This closes the back of a light panel and carries its sixteen fans, 170 g each. Datum: the middle of the back, seen from inside; x to the right, y up.

- Housing: 505 x 1,890, R15 corners. M3 threads at x ±238.5, every 160 mm from y 0 to ±800, and at x 0 and ±190, y ±935.
- Fans: 120 mm, at x ±125, y ±116, ±348, ±580 and ±812; 4.8 mm screws on a 105 square, from outside. They draw in 50 m³/h each.
- Half of that air must leave again between each pair of fans.
- Mains inlet, flange 58 x 72, at x 123, y -464; antenna, 10 across, at x 164, y -464. Both are fixed to the housing.
- M6 screws pass through at x ±238.5, y -843 and -907. M4 earth stud at x 216, y -350.
- Two stiffeners are welded on inside.

A 12 mm test finger must not get in. 1,000 a year, dry rooms.

A flat sheet with this many openings suits a turret punch: 1 mm DC01 steel, 500 x 1,889, powder coated, with no bends, since the stiffeners keep it from bending.

The grilles are punched into the sheet, which saves sixteen separate guards. Slots are 5 mm wide, so a finger stays out, and at most 25 long, with 3 mm bars between rows and 4 mm between ends. Each fan gets about 54 cm² of slots. Its 42 mm hub and its struts lie against the sheet and leave about 45 cm² open, so 50 m³/h enters at 3.1 m/s. Between each pair of fans, 42 more slots give 52 cm² for the air to leave.

Inlet and antenna belong to the housing, so they only get windows, 1.5 mm clear all round. The cover comes off without them.

The M3 screws have 4 mm holes, because the housing's threads lie across bends and welds, and the M6 screws have 8 mm. The fan screws get 5.5.

The part in FreeCAD (millimetres):

```python
"""Rear cover."""

import math
import FreeCAD as App
import Part
from FreeCAD import Vector

HEIGHT = 1890
SHEET = 1
COVER_W, COVER_H, COVER_R = 500, 1889, 14
M3_LOOSE = 4
M6_LOOSE = 8
MOUNT_X, KNOB_Z = 238.5, 102  # upper M6 screws, from the housing's middle and bottom
BOLT_DROP = 64  # from the upper M6 screws down to the lower ones
MOUNT_Y = KNOB_Z - HEIGHT / 2
MOUNT_HOLES = [(s * MOUNT_X, MOUNT_Y - drop) for drop in (0, BOLT_DROP) for s in (1, -1)]
COVER_PITCH, END_PITCH, END_EDGE = 160, 190, 10
SIDE_SCREWS = [(s * MOUNT_X, k * COVER_PITCH) for s in (-1, 1) for k in range(-5, 6)]
END_SCREWS = [(k * END_PITCH, s * (HEIGHT / 2 - END_EDGE)) for s in (1, -1) for k in (-1, 0, 1)]
COVER_EARTH = (216, -350)
STUD_D = 4
MODULE_PITCH = 232
ROWS = [(k - 3.5) * MODULE_PITCH for k in range(8)]
RAILS = [k * MODULE_PITCH for k in range(-3, 4)]
INLET_Y = RAILS[1]
RAIL_X = -132
INLET_X = 9
ANTENNA_X = -32
FAN_PITCH = 105
FAN_BORE = 115.6
FAN_X = 125
FANS = [(s * FAN_X, y) for s in (-1, 1) for y in ROWS]
FAN_SCREWS = [(u * FAN_PITCH / 2, v * FAN_PITCH / 2) for u in (-1, 1) for v in (-1, 1)]
FAN_CLEAR, GRILLE_W, GRILLE_PITCH, GRILLE_BAR, GRILLE_SHORT, GRILLE_LONG = 5.5, 5, 8, 4, 12, 25
GRILLE_ROWS, OUTLET_COLUMNS = [(k - 6.5) * GRILLE_PITCH for k in range(14)], [k * (GRILLE_LONG + GRILLE_BAR) for k in (-1, 0, 1)]
INLET_WINDOW, ANTENNA_WINDOW = (61, 75), 13


def cover_holes():
    return [(M3_LOOSE, SIDE_SCREWS + END_SCREWS), (FAN_CLEAR, [(x + u, y + v) for x, y in FANS for u, v in FAN_SCREWS]),
            (M6_LOOSE, MOUNT_HOLES), (STUD_D, [COVER_EARTH]), (ANTENNA_WINDOW, [(-RAIL_X - ANTENNA_X, INLET_Y)])]


def cover_slots():
    """Middle and length of each slot: the outlets between the fans, and the grilles, whose middle bars the fans' struts back."""
    for v in GRILLE_ROWS:
        yield from ((x, y + v, GRILLE_LONG) for x in OUTLET_COLUMNS for y in ROWS)
        reach = round(math.sqrt((FAN_BORE / 2) ** 2 - v ** 2) - GRILLE_BAR / 2)
        for start in (GRILLE_BAR / 2, 1.5 * GRILLE_BAR + GRILLE_LONG):
            if (length := min(GRILLE_LONG, reach - start)) >= GRILLE_SHORT:
                yield from ((x + s * (start + length / 2), y + v, length) for x, y in FANS for s in (-1, 1))


def plate(x, y, width, height):
    return Part.makeBox(width, height, SHEET, Vector(x - width / 2, y - height / 2, 0))


holes = [plate(-RAIL_X - INLET_X, INLET_Y, *INLET_WINDOW)]
for d, places in cover_holes():
    holes += [Part.makeCylinder(d / 2, SHEET, Vector(x, y, 0)) for x, y in places]
holes += [plate(x, y, length, GRILLE_W) for x, y, length in cover_slots()]

cover = plate(0, 0, COVER_W, COVER_H)
corners = [e for e in cover.Edges if e.BoundBox.ZLength > SHEET / 2]
cover = cover.makeFillet(COVER_R, corners).cut(Part.makeCompound(holes))

result = cover
Part.show(result)
```
